Each front wheel of the cart turns on a vertical kingpin, and needs a lever by which the tie rod can turn it. Take the kingpin's axis as datum.

- The pin is 20 mm (19.95 actual) and stands on a shoulder 40 mm across. Your lever sits on that shoulder and becomes one with the steel pin.
- A bronze bush with a 28 mm flange runs on the lever's upper face. The shoulder's height will be set to suit your thickness.
- The tie rod's ball, bored for M8, hangs below the lever, 100 mm behind the axis and 25 mm inboard.

The steering motor's peak of 60 N m acts on the rod at a lever of 69 mm at full lock: 870 N, say 900, either way. Soil and water reach it. Twenty a year, half for each side.

The rod's eye lies √(100² + 25²) = 103 mm from the kingpin, and 900 N there bends the lever in its own plane. A flat plate is strong in that direction, so I cut it by laser from 6.35 mm mild steel, which welds well to the pin.

It is widest where the moment is largest. Where it leaves the 40 mm shoulder it is 30 mm wide: 900 N x 83 mm = 75 N m gives about 80 MPa, well below yield. From there it tapers to a 24 mm round eye with an 8.2 mm hole.

Round the pin the plate is a 34 mm disc. It covers the bush's 28 mm flange, and leaves a 3 mm ledge of shoulder for the weld.

The outline is symmetrical about its own length. The 14° inboard angle is set in the welding jig, so one shape serves left and right.

CAD program (CadQuery, mm):

```python
"""Steering arm."""

import math
import cadquery as cq

THICK = 6.35
KINGPIN = 20
KNUCKLE_D = 40
STEER_ARM = (-25, -100)


def steering_arm():
    length = math.hypot(*STEER_ARM)
    return (
        cq.Workplane("XY")
        .polyline([(16, 0), (-16, 0), (-11, -length), (11, -length)])
        .close()
        .extrude(THICK)
        .union(cq.Workplane("XY").circle(KNUCKLE_D / 2 - 3).extrude(THICK))
        .union(cq.Workplane("XY").center(0, -length).circle(12).extrude(THICK))
        .faces(">Z")
        .workplane(origin=(0, 0, 0))
        .hole(KINGPIN + 0.2)
        .pushPoints([(0, -length)])
        .hole(8.2)
    )


result = steering_arm()
```
